- Supports one end of a cross shaft under a moving carriage plate. The same block serves the front and the rear end, and is not turned round; left and right are as seen from the front.
- Datum: the shaft axis and the shaft's shoulder.
- Plate underside: 22 mm above the axis. The plate's edge is 23 mm to the right, and M6 threads can be placed anywhere to the left.
- Bearing: 28 mm outside diameter, 7 mm wide from the shoulder outward. A 1.5 mm flange at the shoulder rests on the rear block; the front block is set 0.4 mm off its flange, as end play.
- Outward, a pulley begins 15.5 mm from the shoulder. To the left, other screws begin at 79 mm.
- Load: up to 650 N, mainly upward and to the left.
- The outer ring must be free to slide, as shaft and plate grow differently.
- Height comes from the plate; sideways, a little adjustment is wanted to set the gears.
- 120 a year.

The plate's edge decides the shape. To the right of the axis there are only 23 mm, and the bearing's radius already takes 14, so a screw does not fit there. Both M6 screws therefore stand to the left, at 24 and 44 mm, and the block reaches sideways to its bearing. The upward part of the load goes straight into the plate; the screws' clamping holds the sideways part.

It is a milled aluminium block, 74 × 40 × 12 mm. Twelve millimetres holds the bearing and stays clear of the pulley. The top face is 22 mm above the bore's axis and sets the shaft's height without shims.

The bore is 28.02 mm and goes straight through, so the ring can slide and the flange alone locates it. The flange stops the ring outward, so the front block's 0.4 mm of end play is needed when the plate shrinks more than the shaft: over the 680 mm between the blocks that is about 0.008 mm per degree, and the play lasts for 50 degrees of cooling. The bore has a 0.5 mm lead-in on both faces, as the rear block takes its bearing from the front and the front block from the rear. With only 0.02 mm of play, the ring would catch on a sharp edge. The seat is masked when the block is anodised. The screw holes are 6.6 mm with no dowels; their play gives the adjustment that sets the gears.

The model, in FreeCAD:

```python
"""Pillow block. Origin on the shaft's axis, midway through the thickness; x to the right, z up.
The shaft's shoulder lies at y = -7.5 at the rear end, and at y = 7.9 at the front end, where outward is -y."""

import FreeCAD as App
import Part
from FreeCAD import Vector

CLEAR = {3: 3.4, 4: 4.5, 5: 5.5, 6: 6.6, 8: 9}
LEAD_IN = 0.5
CELL = 40
TOP = 2140
TOP_Z = TOP - CELL / 2
GUIDE_HEIGHT = 30  # HGR20 with HGH20CA
CAR_Z = TOP + GUIDE_HEIGHT
MODULE = 2
PINION_TEETH = 18
RACK_W = 20
RACK_HOLE_Z = 8
PINION_R = MODULE * PINION_TEETH / 2
SHAFT_Z = TOP_Z - RACK_HOLE_Z + RACK_W - MODULE + PINION_R
PILLOW_T, PILLOW_XS, PILLOW_UNDER, PILLOW_SCREWS = 12, (-54, 20), 18, (-44, -24)
PILLOW = (15, 28, 7)

height = CAR_Z - SHAFT_Z
pillow = Part.makeBox(PILLOW_XS[1] - PILLOW_XS[0], PILLOW_T, PILLOW_UNDER + height,
                      Vector(PILLOW_XS[0], -PILLOW_T / 2, -PILLOW_UNDER))

bore_d = PILLOW[1] + 0.02  # H7: the outer ring slides in
pillow = pillow.cut(Part.makeCylinder(bore_d / 2, PILLOW_T, Vector(0, -PILLOW_T / 2, 0), Vector(0, 1, 0)))
rims = [e for e in pillow.Edges if isinstance(e.Curve, Part.Circle)]
pillow = pillow.makeChamfer(LEAD_IN, rims)  # the front block takes its bearing from the rear

for x in PILLOW_SCREWS:
    pillow = pillow.cut(Part.makeCylinder(CLEAR[6] / 2, PILLOW_UNDER + height, Vector(x, 0, -PILLOW_UNDER)))

result = pillow
Part.show(result)
```
